Two of a turnstile's foundation studs stand within the outline of its base drum. Each needs a pocket, open to the outside, so that its nut can be tightened and no dirt gets into the drum this way. This part is the pocket's upright wall. Radii are from the slewing axis, heights from the top of the floor plate.
- M30 stud at radius 650, ending 35 above the plate. Washer 70 across; nut 46 across flats.
- The drum is 710 in outside radius. It has a notch for the pocket, 210 wide and centred on the stud.
- A flat roof closes the pocket, with its underside at height 143.
- No load but knocks from a spanner. The floor plate takes the stud's pull.
- All joints must keep out dust and water.
- 20 a year.

The wall must shut off the drum's inside on three sides and leave the front free for a spanner. One strip bent to a U does that without a seam in either corner. It is laser cut from 10 mm S235 and bent to an inside radius of 15, then welded to plate, drum and roof.

Its outside width of 210 fills the notch, which leaves 190 inside. The back stands at radius 580. With the stud in the middle, the washer has 60 free at each side and 35 behind. The height of 143 leaves 108 above the stud's end, so washer and nut can be brought in from the front and lifted over it.

The front edges end 703 out, measured along the pocket's centreline. At 100 mm from the pocket's centreline the round drum's outer face lies at √(710² − 100²) = 703, so the wall finishes flush with it and nothing sticks out.

The part in OpenSCAD (millimetres):

```openscad
// Pocket wall. Origin: on the pocket's centreline at the inner face of its back, 580 out from the slewing axis,
// at the top of the floor plate. x points outward, to the open front.

$fn = 96;

POCKET_W = 190;
POCKET_H = 143;
POCKET_R = 580;
POCKET_FRONT = 703;
POCKET_T = 10;
POCKET_BEND = 15;
depth = POCKET_FRONT - POCKET_R;
width = POCKET_W;
thickness = POCKET_T;
radius = POCKET_BEND;
height = POCKET_H;
eps = 1;

module rounded_rectangle(x, y, r) {
    offset(r = r)
        square([x - 2 * r, y - 2 * r], center = true);
}

module wall() {
    linear_extrude(height = height)
        difference() {
            translate([depth, 0])
                rounded_rectangle(2 * (depth + thickness), width + 2 * thickness, radius + thickness);
            translate([depth, 0])
                rounded_rectangle(2 * depth, width, radius);
            // open front
            translate([depth, -width / 2 - thickness - eps])
                square([depth + thickness + eps, width + 2 * (thickness + eps)]);
        }
}

wall();
```
